- Steadies the free end of a small lead screw that sets the length of an exoskeleton's leg or the width between its legs.
- Datum: the screw's axis, at the plane of the two fixing threads.
- Base: a flat metal face 14 mm below the axis, with M3 threads 14.5 mm either side, 4 mm deep.
- Screw: a 5 mm journal reaches from 5.5 mm before the plane to 5 mm beyond it. Before that, the screw is 8 mm thick.
- Room: the travelling nut's screw heads come to 6.5 mm before the plane; the base ends 8.8 mm beyond on a leg, and 6 mm beyond on a width drive. On a leg, a cover lies 17 mm above the axis; on a width drive, the arm's slide plate passes 14 mm above it.
- Motion: 60 rpm, for a minute at a time. Thrust is taken at the motor's end, so only light side load arrives here.
- No greasing in service.
- 300 a year.

With no thrust and a rubbing speed of π × 5 mm × 1 rev/s = 16 mm/s, a ball bearing would be wasted here. The block is its own bearing: milled acetal, which runs dry on the steel journal, with a reamed 5.1 mm bore.

It is 10 mm thick along the screw. That gives a bearing twice as long as its diameter, stays 1.5 mm clear of the nut's screw heads, and leaves 0.5 mm to the thick part of the screw.

The section is a plain 37 × 21 mm rectangle that stands on the base, so its height sets the bore's 14 mm. Two 3.4 mm holes run down through it for M3 × 25 screws, which leave 4 mm to engage the base. The top is 7 mm above the axis and the screw heads reach 10 mm, so they stay 4 mm under the width drive's slide plate and 7 mm under a leg's cover.

The model, in CadQuery:

```python
"""Tail block: z runs along the screw, and the base lies toward -y."""

import cadquery as cq

CLEAR = {3: 3.4, 4: 4.5, 5: 5.5, 6: 6.6, 8: 9, 10: 11}


def pairs(x, *ys):
    """Points at +x and -x, for each y."""
    return [(s * x, y) for y in ys for s in (1, -1)]


SEAM = 27
LID_T = 4
LINER_T = 3
LID_Z = SEAM + LINER_T
SCREW_Z = 48
TAIL_T = 10
BLOCK_SCREW_X = 14.5

SCREW_LIFT = SCREW_Z - LID_Z - LID_T

result = (
    cq.Workplane("XY", origin=(0, -SCREW_LIFT, 0))
    .box(2 * 18.5, 7 + SCREW_LIFT, TAIL_T, centered=(True, False, True))
    .edges("|Z and >Y")
    .fillet(1)
    .faces(">Z")
    .workplane(origin=(0, 0, 0))
    .hole(5.1)
    .faces(">Y")
    .workplane(origin=(0, 0, 0))
    .pushPoints(pairs(BLOCK_SCREW_X, 0))
    .hole(CLEAR[3])
)
```
